- Body of a servo motor's power plug: it holds the contacts, turns the cable along the motor and covers the seal. 100,000 a year.
- Datum: the socket's face z = 0, at the contacts' centre; the cable leaves toward -x.
- Socket: collar 9.3 across and 3.8 high, slotted toward -x; round it a 9.5 x 1 O-ring that stands 0.2 proud; M2 threads at (-3.9, ±7.7).
- Contact block: nose 7.4 across with a tab 2.6 wide, out to 4.55 toward -x, up to z = 8.7. It must not turn.
- Cable: 6 mm, four cores, axis at z = 2.2.
- Gland cap: thread M8 x 0.5, 9.9 across. The motor's wall lies at z = -3.7.
- Room: z = 16. A second cable passes beside it.
- 220 V, 4.7 A peak, IP67.

The hood insulates, seals and holds the cable at once, so it is one moulding. It is PBT-GF30 in a V0 grade because it surrounds mains-level contacts.

The body is 10.5 high. It is 21 wide only where the two screws stand and steps down toward both ends, which leaves the second cable its way. Its flat underside presses the O-ring. The bore is 9.6 with a 0.2 mm lead-in, so it finds the collar. Above z = 5.2 it narrows to the contact block's own outline with 0.1 mm for adhesive, and the tab keeps the block from turning.

The neck stands out 4.3 mm before its 8 mm threaded end. The cable's jacket stops in the neck, 1 mm short of the body, and only the cores go on.

Pockets beside the bore thin the thick corners. The screw heads sit in notches at 8.8 mm, and small notches at the rim take a blade to lift the plug.

The model, in build123d:

```python
"""Power hood."""

import math
from build123d import *

CORNER_R = 0.8
MOULD_DRAFT = 0.6
BOARD_HOLE = 2.2
COVER_DRAFT = 1  # inside
PLUG_R, PLUG_EDGE_R = 1.4, 0.5
PLUG_NOTCH_W = 4.6
PLUG_PRY = (4.6, 0.6, 0.6)  # length, depth and height of a notch in the power hood's rim
SHROUD_T, SHROUD_KEY, SHROUD_PLAY = 0.85, 2.8, 0.2
MOUTH_LEAD_IN = 0.2
HOOD_TOP = 1.8
HOOD_SEAT_Z, SEAT_GLUE_GAP = 5.2, 0.1  # from this height up, the receptacle is bonded in a keyed seat
POWER_BLOCKS = [(-14.5, -9, 12.6), (-11.2, 2.3, 21), (0.8, 4.1, 17), (0.8, 7, 12.4)]  # from x, to x, width
POWER_HEIGHT = 10.5
POWER_SCREWS = [(-3.9, -7.7), (-3.9, 7.7)]
POWER_SCREW_SEAT = 8.8
POWER_NECK = 4.3
POWER_SHROUD_D = 9.5
POWER_POCKETS = ((-8.2, 6.2), (3.2, 5.4), 8.6)  # middle, size and depth
POWER_CORING = ((0.3, 7.6), 2.4, 7.5)  # middle, diameter and depth
POWER_GRIP = ((-9.3, 0), (7, 4), 1.2)
GLAND_Z = 2.2  # above the socket's face
GLAND_COLLAR_D = 8.9
COLLAR_RELIEF = 0.2  # where it overhangs the socket
GLAND_THREAD = 8
GLAND_THREAD_LENGTH = 4.4
GLAND_BORE = 6.2
CORE_WAY_D, CORE_WAY_Z = 3.8, 3.1
JACKET_STOP = 1


def slope(degrees):
    return math.tan(math.radians(degrees))


def half_section(*corners):
    """The half section of a turned piece, from (diameter, z) corners."""
    with BuildSketch(Plane.XZ) as section:
        with BuildLine():
            Polyline([(d / 2, z) for d, z in corners], close=True)
        make_face()
    return section.sketch


def drafted_box(size, radius, height, edge_r=0):
    """A block with round corners that narrows from z = 0 toward that height."""
    lean = abs(height) * slope(MOULD_DRAFT)
    with BuildPart() as box:
        for z, inset in ((0, 0), (height, lean)):
            with BuildSketch(Plane.XY.offset(z)):
                RectangleRounded(size[0] - 2 * inset, size[1] - 2 * inset, radius - inset)
        loft(ruled=True)
        if edge_r:
            fillet(box.edges().group_by(Axis.Z)[-1], edge_r)
    return box.part


def plug_block(blocks, height, inset=0, edge_r=0):
    """The stepped body of a plug or its socket."""
    with BuildPart() as block:
        for start, end, width in blocks:
            with Locations(((start + end) / 2, 0)):
                add(drafted_box((end - start - 2 * inset, width - 2 * inset), PLUG_R, height, edge_r))
    return block.part


def gland_plane(x):
    """Across a plug's cable, looking forward."""
    return Plane(origin=(x, 0, GLAND_Z), x_dir=(0, 0, 1), z_dir=(-1, 0, 0))


def cable_way(front, neck):
    """What the slide's pin forms: a bore up to the jacket's stop, and the cores' way on to the contacts."""
    with BuildPart() as way:
        with BuildSketch(gland_plane(front - JACKET_STOP)):
            Circle(GLAND_BORE / 2 - 0.1)
        extrude(amount=neck + GLAND_THREAD_LENGTH - JACKET_STOP, taper=-MOULD_DRAFT)
        with BuildSketch(gland_plane(front - JACKET_STOP)):
            with Locations((CORE_WAY_Z - GLAND_Z, 0)):
                Circle(CORE_WAY_D / 2)
        extrude(amount=front - JACKET_STOP, taper=MOULD_DRAFT)
    return way.part


def receptacle_section(shroud_d, play=0):
    """A round nose that enters the shroud, and a tab that enters its key slot and takes the cores."""
    with BuildSketch() as section:
        Rectangle(shroud_d, SHROUD_KEY - SHROUD_PLAY + play, align=(Align.MAX, Align.CENTER))
        Circle((shroud_d + play) / 2 - SHROUD_PLAY, mode=Mode.INTERSECT)
        Circle((shroud_d + play) / 2 - SHROUD_PLAY - SHROUD_T)
    return section.sketch


def hood_room(shroud_d, height):
    """Room for the shroud, and above it the receptacle's seat."""
    bore = shroud_d + SHROUD_PLAY / 2
    with BuildPart() as room:
        revolve(half_section((0, 0), (bore + 2 * MOUTH_LEAD_IN, 0), (bore, MOUTH_LEAD_IN), (bore - 2 * HOOD_SEAT_Z * slope(MOULD_DRAFT), HOOD_SEAT_Z),
                             (0, HOOD_SEAT_Z)), Axis.Z)
        extrude(Pos(0, 0, HOOD_SEAT_Z) * receptacle_section(shroud_d, SEAT_GLUE_GAP), amount=height - HOOD_TOP - HOOD_SEAT_Z)
    return room.part


def hood(blocks, height, neck, shroud_d, screws, seat):
    front = blocks[0][0]
    with BuildPart() as part:
        add(plug_block(blocks, height, edge_r=PLUG_EDGE_R))
        with BuildSketch(gland_plane(front - COLLAR_RELIEF)):
            Circle(GLAND_COLLAR_D / 2)
        extrude(amount=neck - COLLAR_RELIEF, taper=MOULD_DRAFT)
        with BuildSketch(gland_plane(front - COLLAR_RELIEF)):
            Circle(GLAND_COLLAR_D / 2)
            with Locations((-GLAND_Z, 0)):
                Rectangle(GLAND_COLLAR_D, GLAND_COLLAR_D, align=(Align.MAX, Align.CENTER), mode=Mode.SUBTRACT)
        extrude(amount=-COLLAR_RELIEF - JACKET_STOP / 2)  # joins the collar to the leaning wall
        with BuildSketch(gland_plane(front - neck)):
            Circle(GLAND_THREAD / 2)
        extrude(amount=GLAND_THREAD_LENGTH)
        add(hood_room(shroud_d, height), mode=Mode.SUBTRACT)
        add(cable_way(front, neck), mode=Mode.SUBTRACT)
        with BuildSketch(Plane.XY.offset(seat)):
            for x, y in screws:  # notches for the heads; one at a corner opens to both sides
                wider = PLUG_NOTCH_W * (len(blocks) == 1)
                with Locations((x + math.copysign(wider / 2, x), y + math.copysign(PLUG_NOTCH_W / 2, y))):
                    RectangleRounded(PLUG_NOTCH_W + wider, 2 * PLUG_NOTCH_W, PLUG_NOTCH_W / 2 - 0.1)
        extrude(amount=height, taper=-MOULD_DRAFT, mode=Mode.SUBTRACT)
        with BuildSketch(Plane.XY.offset(seat)):
            with Locations(screws):
                Circle(BOARD_HOLE / 2)
        extrude(amount=-seat, taper=-MOULD_DRAFT, mode=Mode.SUBTRACT)
    return part.part


(pocket_x, pocket_y), pocket_size, pocket_depth = POWER_POCKETS
(core_x, core_y), core_d, core_depth = POWER_CORING
grip_at, grip_size, grip_depth = POWER_GRIP
with BuildPart() as part:
    add(hood(POWER_BLOCKS, POWER_HEIGHT, POWER_NECK, POWER_SHROUD_D, POWER_SCREWS, POWER_SCREW_SEAT))
    with Locations((pocket_x, pocket_y), (pocket_x, -pocket_y)):
        add(drafted_box(pocket_size, CORNER_R, pocket_depth), mode=Mode.SUBTRACT)
    with BuildSketch():
        with Locations((core_x, core_y), (core_x, -core_y)):
            Circle(core_d / 2)
    extrude(amount=core_depth, taper=COVER_DRAFT, mode=Mode.SUBTRACT)
    with Locations((*grip_at, POWER_HEIGHT)):
        add(drafted_box(grip_size, CORNER_R, -grip_depth), mode=Mode.SUBTRACT)
    with BuildSketch():
        with Locations([(x, math.copysign(POWER_BLOCKS[1][2] / 2, y)) for x, y in POWER_SCREWS]):
            Rectangle(PLUG_PRY[0], 2 * PLUG_PRY[1])
    extrude(amount=PLUG_PRY[2], mode=Mode.SUBTRACT)

result = part.part
```
